Rain and hosing to IP65 must stay out of an e-bike battery's case, and this part seals the joint between its tray and its lid; 30,000 a year. It lies in a groove 1.7 mm wide and 1.4 mm deep in the tray's rim, closed by the lid's edge, its centreline 1.65 mm inside an outline 368 mm long and 94 mm wide that leans in 1 degree upward: nose arc R177 with R13 corners, sides tapering forward from x 92 on R332 arcs, tail corners R7.5. From the nose tip (x) and the underside (z) the joint runs at z 11, but climbs on both sides over an R15.5 arc about (40, 27.2) with flanks of 51 degrees ahead and 58 behind, and over a flat at z 25 from x 293 to 343 with 45-degree flanks and R6 corners, and at the tail to z 25.3 across the middle 52 mm, with 80-degree flanks.

The groove and the path are given, so what remains to choose is the section, the material and how the ring gets its shape.

I make the section 1.8 mm high. When the lid closes, it is pressed to the groove's 1.4 mm, a squeeze of 0.4 / 1.8 = 22%.

Rubber changes shape but hardly changes volume, so the groove needs spare width. At 1.1 mm wide the section has 1.98 mm², which fills 83% of the groove's 2.38 mm². Pressed to 1.4 mm high, it spreads to about 1.4 mm and still has 0.3 mm left. A section as wide as the groove would have nowhere to go and would hold the lid open.

The joint climbs more than 30 mm at the front and 14 mm at the rear. A flat ring would have to stretch over those climbs and would pull out of the groove at their feet. So the ring is moulded in silicone to its final shape and drops into place unstretched.

The part in build123d (millimetres):

```python
"""Gasket."""

from functools import cache
from math import cos, radians, sin, tan
from build123d import *

UP, DOWN = (Align.CENTER, Align.CENTER, Align.MIN), (Align.CENTER, Align.CENTER, Align.MAX)
SIDES = NEAR, FAR = -1, 1
DRAFT = 1
FIT = 0.3
LENGTH, HALF, HEIGHT, SEAM = 368, 47, 125, 11
WALL = 2.5
BOW_R, NOSE_R, TAPER_X, TAPER_R, TAIL_R = 177, 13, 92, 332, 7.5  # in plan
POCKET_HALVES = (23.5, 27.5)
LOCK_X, LOCK_Z = 39, 27.5
SCOOP_FLANKS = (51, 58)
CHEEK_SHIFT, CHEEK_R = (1, -0.3), 15.5  # the arc of the front climbs, and its shift from the lock's axis
PANEL_X = 318
PANEL_TOP = 25
PANEL_HALF = 25
GASKET_IN = 1.65
GASKET_W = 1.1
GASKET_H = 1.8
GLAND_DEPTH = 1.4
STEP_X = 318
CRADLE_HALF = 22.5
HOUSING_Z = 19
HOOD_HALF, HOOD_Z = CRADLE_HALF + 0.4, HOUSING_Z + WALL + FIT


def plan(inset):
    """The case's outline at the seam."""
    with BuildSketch() as outline:
        with Locations((BOW_R, 0)):
            Circle(BOW_R - inset)
        for s in SIDES:
            with Locations((TAPER_X, s * (HALF - TAPER_R))):
                Circle(TAPER_R - inset, mode=Mode.INTERSECT)
        with Locations((TAPER_X, 0)):
            Rectangle(LENGTH - TAPER_X - inset, 2 * (HALF - inset), align=(Align.MIN, Align.CENTER))
        fillet(outline.vertices().group_by(Axis.X)[0], NOSE_R - inset)
        fillet(outline.vertices().group_by(Axis.X)[-1], TAIL_R - inset)
    return outline.sketch


def drafted(sketch, plane, height, draft=DRAFT):
    with BuildPart() as solid:
        with BuildSketch(plane):
            add(sketch)
        extrude(amount=height, taper=draft)
    return solid.part


def walls(inset):
    return drafted(plan(inset), Plane.XY.offset(SEAM), HEIGHT)


def arch(radius):
    """Round-topped triangle, its arc centred on the sketch's origin."""
    a, b = map(radians, SCOOP_FLANKS)
    x, z = radius * (cos(a) - cos(b)) / sin(a + b), radius * (sin(a) + sin(b)) / sin(a + b)
    with BuildSketch() as outline:
        Polygon((x, z), (x - 70 / tan(a), z - 70), (x + 70 / tan(b), z - 70), align=None)
        fillet(outline.vertices().sort_by(Axis.Y)[-1], radius)
    return outline.sketch


def panel(grow, foot=SEAM - 1):
    """Outline of the panel that carries the gauge or the rocker."""
    rise = PANEL_TOP - foot
    with BuildSketch() as outline:
        with Locations((PANEL_X, foot)):
            Trapezoid(2 * (PANEL_HALF + rise), rise, 45, align=UP[1:])
        fillet(outline.vertices().group_by(Axis.Y)[-1], 6)
        if grow:
            offset(amount=grow, kind=Kind.INTERSECTION)
    return outline.sketch


@cache
def below_seam(grow=0):
    """All that lies under the seam, which climbs at the front and the rear of both sides and across the tail."""
    with BuildPart() as region:
        with BuildSketch(Plane.XZ) as side:
            with Locations((LENGTH / 2, SEAM + grow)):
                Rectangle(LENGTH + 100, 60, align=DOWN[1:])
            with Locations(Vector(LOCK_X, LOCK_Z) + Vector(CHEEK_SHIFT)):
                add(arch(CHEEK_R + grow))
            add(panel(grow, 0))
        extrude(amount=HALF + 50, both=True)
        with Locations((LOCK_X, 0, SEAM + grow)):  # the front climbs are at the sides only
            Box(TAPER_X, 2 * (POCKET_HALVES[1] + WALL), HEIGHT, align=UP, mode=Mode.SUBTRACT)
        with BuildSketch(Plane.YZ.offset(STEP_X)):
            Trapezoid(2 * (HOOD_HALF + 7.5 + grow), HOOD_Z + WALL + 1 + grow, 80, align=UP[1:])
        extrude(amount=100)
    return region.part


width = GASKET_W
height = GASKET_H

ring = Pos(0, 0, -2 * GLAND_DEPTH) * (walls(GASKET_IN - width / 2) - walls(GASKET_IN + width / 2))

result = (ring & below_seam(height - GLAND_DEPTH)) - below_seam(-GLAND_DEPTH)
```
